This rod carries the thrust of an air cylinder, 1,963 N out and 1,649 N back, from the piston to a tool plate, and up to 4.5 kN of pull when the outward stroke ends hard; 3,000 are needed a year. From the plate's rear face as datum, the piston's 7 mm web has its far face at 82 mm, with a 14 mm bore countersunk there to 16 mm over 1 mm. The joint must be airtight and need not come apart. The plate offers a 14 mm H7 bore in a 4.3 mm web, and an M10 x 20 bolt tightened to 35 N m. Retracted, a 20 mm lip seal begins 7.5 mm from the plate, and the bumpers may let the rod travel 1.5 mm further. A bush of 20.04 mm bore guides the rod.

A seal and a bush run on this rod, so it starts as hard-chromed, polished C45 bar of 20 mm f7. The running face stays as bought and only the ends are machined.

At the piston, a 14.04 mm spigot is pressed in with sealant. Its end is hollowed to 10.5 mm, which leaves a lip of about 1.8 mm; an orbital riveter rolls this into the countersink. It needs no nut, and so no extra length.

At the plate, a shoulder takes the clamping force and a 13.98 x 4 mm pilot centres the rod. The M10 thread starts below a 4 mm counterdrilled mouth and still holds about 15 mm of the bolt.

Two flats, 17 mm apart, take a spanner while the bolt is tightened. Their sharp edges would cut the seal, so the last 5 mm is necked to 19 mm with a 30 degree lead, which stays clear of the seal even with the bumpers squeezed.

The part in CadQuery (millimetres):

```python
"""Piston rod. z = 0 is the mouth of the piston's countersink, into which the lip of the hollow end is swaged."""

from math import radians, tan
import cadquery as cq

M10_D, M10_DRILL, M10_MOUTH = 10, 8.5, 10.6
DRILL_POINT = 140
EDGE = 0.3  # edge break and small lead-in
SEAL_LEAD_ANGLE = 30
STROKE = 50
EXTENDED = 12.5
PLATE_GAP = 2  # retracted
BODY_L = 44 + STROKE
RING_LAND = 2
RING_GROOVE_W = 2.15
RING_BACK = RING_LAND + RING_GROOVE_W
ROD_UNDERSIZE = 0.03  # the rod is cut from hard-chromed, polished f7 bar
RIM_T = 5.35
BUMPER_T = 4.5
RECESS_DEPTH = 2.5
PISTON_L = 12
ROD_D = 20
NECK_D, NECK_L = 19, 5  # keeps the edges of the flats off the rod seal's lip
SPIGOT_D, SPIGOT_PRESS = 14, 0.04  # pressed into the piston with anaerobic sealant
SPIGOT_L = PISTON_L - 2 * RECESS_DEPTH
HOLLOW_D, HOLLOW_DEPTH = 10.5, 1.5  # leaves a thin lip on the spigot, which an orbital riveter rolls outward
SWAGE_D, SWAGE_L, SWAGE_CREST = 16, 1, 1.1  # the lip as rolled into the piston's countersink
PILOT_D, PILOT_L, PILOT_PLAY = 14, 4, 0.02  # in an H7 bore of the plate
ROD_FLATS_AF = 17
FLATS_L = 4.5
ROD_RELIEF, ROD_THREAD_DEPTH, ROD_DRILL_DEPTH = 4, 24, 29
RIM_END = RING_BACK + RIM_T
PISTON_HOME = RIM_END - RECESS_DEPTH + BUMPER_T
PISTON_Y = PISTON_HOME + EXTENDED
PLATE_Y = BODY_L + PLATE_GAP + EXTENDED
ROD_Y = PISTON_Y + RECESS_DEPTH
ROD_L = PLATE_Y - ROD_Y


def point_length(d):
    """Height of a drill's point."""
    return d / 2 / tan(radians(DRILL_POINT / 2))


def seal_lead(rise):
    """Length of a lead-in that a seal passes."""
    return rise / tan(radians(SEAL_LEAD_ANGLE))


def turned(*corners):
    """Solid of revolution about z, from the (diameter, z) corners of its half section."""
    return (
        cq.Workplane("XZ")
        .polyline([(d / 2, z) for d, z in corners])
        .close()
        .revolve(360, (0, 0, 0), (0, 1, 0))
    )


def rod_pilot():
    """Stands on a rod's shoulder at z = 0, and locates the rod in the plate."""
    return (
        cq.Workplane("XY")
        .circle((PILOT_D - PILOT_PLAY) / 2)
        .extrude(PILOT_L)
        .faces(">Z").edges().chamfer(EDGE)
    )


def bolt_hole_in_rod():
    """A tapped hole whose counterdrilled mouth clears the run-out of the bolt's thread."""
    start = ROD_RELIEF + point_length(M10_MOUTH - M10_D)
    return turned((0, 0), (M10_MOUTH, 0), (M10_MOUTH, -ROD_RELIEF), (M10_D, -start), (M10_D, -ROD_THREAD_DEPTH),
                  (M10_DRILL, -ROD_THREAD_DEPTH), (M10_DRILL, -ROD_DRILL_DEPTH),
                  (0, -ROD_DRILL_DEPTH - point_length(M10_DRILL)))


d, spigot, neck = ROD_D - ROD_UNDERSIZE, SPIGOT_D + SPIGOT_PRESS, ROD_L - NECK_L
crest = SWAGE_D - 2 * SWAGE_CREST
rod = (
    turned((0, HOLLOW_DEPTH + point_length(HOLLOW_D)), (HOLLOW_D, HOLLOW_DEPTH),
           (HOLLOW_D, (crest - HOLLOW_D) / 2 - SWAGE_CREST), (crest, -SWAGE_CREST),
           (SWAGE_D, 0), (spigot, SWAGE_L), (spigot, SPIGOT_L), (d, SPIGOT_L),
           (d, neck - seal_lead((d - NECK_D) / 2)), (NECK_D, neck), (NECK_D, ROD_L), (0, ROD_L))
    .faces(">Z").edges().chamfer(EDGE)
)
flats = (
    cq.Workplane("XY", origin=(0, 0, ROD_L))
    .rarray(ROD_FLATS_AF + ROD_D, 1, 2, 1)
    .rect(ROD_D, ROD_D)
    .extrude(-FLATS_L)
)

result = (
    rod
    .union(rod_pilot().translate((0, 0, ROD_L)))
    .cut(flats)
    .cut(bolt_hole_in_rod().translate((0, 0, ROD_L + PILOT_L)))
)
```
